A cam on the clamping cap of a hand plane presses the blade down. If it rubbed on the blade directly, it would drag the blade out of its setting each time it was shut. A part is needed between them.

Measure along the cap from a 4.1 mm hole in it, and upward from the blade's top face.

- The cap's underside has a seat 6.4 mm up, 12.4 mm wide, from 7.5 mm before the hole to 4 mm past it. From there to 22 mm past the hole the recess is as wide and 1 mm deeper, which leaves the part room to lift.
- The cam's pivot is at 32 mm, 8.8 mm up. Its lobe is 8 mm wide and, when shut, bears flat from 31 to 37 mm.
- It presses with 300 N. Allow a friction of 0.2. As the cam shuts, its lobe rubs towards the hole; as it opens, away from it.
- The blade's top face is flat to beyond 37 mm.
- The part stays with the cap when the cap comes off.
- Needed: 20,000 a year.

What is needed is a strip that lies between cam and blade but is anchored to the cap. The cam's drag then goes into the cap and not into the blade's setting.

I use hard spring steel, 0.4 mm thick and 11 mm wide, from a progressive die. One end lies flat in the cap's seat with 0.7 mm free each side, and is riveted there through a 4.2 mm hole. The strip then slopes down about 6 mm and ends in a flat that lies on the blade out to 37 mm, under the whole lobe.

The drag is 300 x 0.2 = 60 N. When the cam opens, it pulls the strip. Beside the rivet hole the strip has (11 - 4.2) x 0.4 = 2.7 mm2, so it sees 22 MPa. When the cam shuts, it pushes, which is harder on a thin strip. Between seat and flat the strip stands up to 1.4 mm above a straight line, and 60 x 1.4 = 84 Nmm on a section modulus of 11 x 0.4 x 0.4 / 6 = 0.29 mm3 gives 290 MPa. This length of 23 mm, taken as hinged at both ends, would buckle at about 230 N, so the push raises the bending by about a third, to some 390 MPa. Hard spring strip yields above 1000 MPa. The bends have radii of 6 and 28 mm, many times the thickness, so hard strip forms without cracking.

The part in CadQuery (millimetres):

```python
"""Leaf spring. The hole is at x = 74, and the blade's top face at z = 4.2."""

import math

import cadquery as cq

RIVET_D = 4
PLAY = 0.1
IRON_T = 2.2
BREAKER_T = 2
STACK = IRON_T + BREAKER_T
SPRING_RIVET_X = 74
SPRING_T = 0.4
SPRING_W = 11
SPRING_SEAT = 10.6
SPRING_SIDE = [(68, SPRING_SEAT - SPRING_T), (85.5, SPRING_SEAT - SPRING_T, 28), (98.5, STACK, 6), (111, STACK)]
SPRING_CORNER_R = 2


def side_points(lift):
    """Ends of the side line and of its two bends, lifted square to the strip."""
    (x0, z0), (x1, z1, r1), (x2, z2, r2), (x3, z3) = SPRING_SIDE
    slope = math.atan2(z1 - z2, x2 - x1)
    s, c = math.sin(slope), math.cos(slope)
    t1 = r1 * math.tan(slope / 2)
    t2 = r2 * math.tan(slope / 2)
    return [
        (x0, z0 + lift),
        (x1 - t1, z1 + lift),
        (x1 + t1 * c + lift * s, z1 - t1 * s + lift * c),
        (x2 - t2 * c + lift * s, z2 + t2 * s + lift * c),
        (x2 + t2, z2 + lift),
        (x3, z3 + lift),
    ]


under = side_points(0)
top = side_points(SPRING_T)

# Strip whose underside follows the side line
spring = (
    cq.Workplane("XZ")
    .moveTo(*under[0])
    .lineTo(*under[1])
    .tangentArcPoint(under[2], relative=False)
    .lineTo(*under[3])
    .tangentArcPoint(under[4], relative=False)
    .lineTo(*under[5])
    .lineTo(*top[5])
    .lineTo(*top[4])
    .tangentArcPoint(top[3], relative=False)
    .lineTo(*top[2])
    .tangentArcPoint(top[1], relative=False)
    .lineTo(*top[0])
    .close()
    .extrude(SPRING_W / 2, both=True)
)

# Rounded corners of the plan outline
spring = spring.edges("|Z").fillet(SPRING_CORNER_R)

# Rivet hole
spring = (
    spring.faces(">Z")
    .workplane(origin=(SPRING_RIVET_X, 0, SPRING_SEAT))
    .hole(RIVET_D + 2 * PLAY)
)

result = spring
```
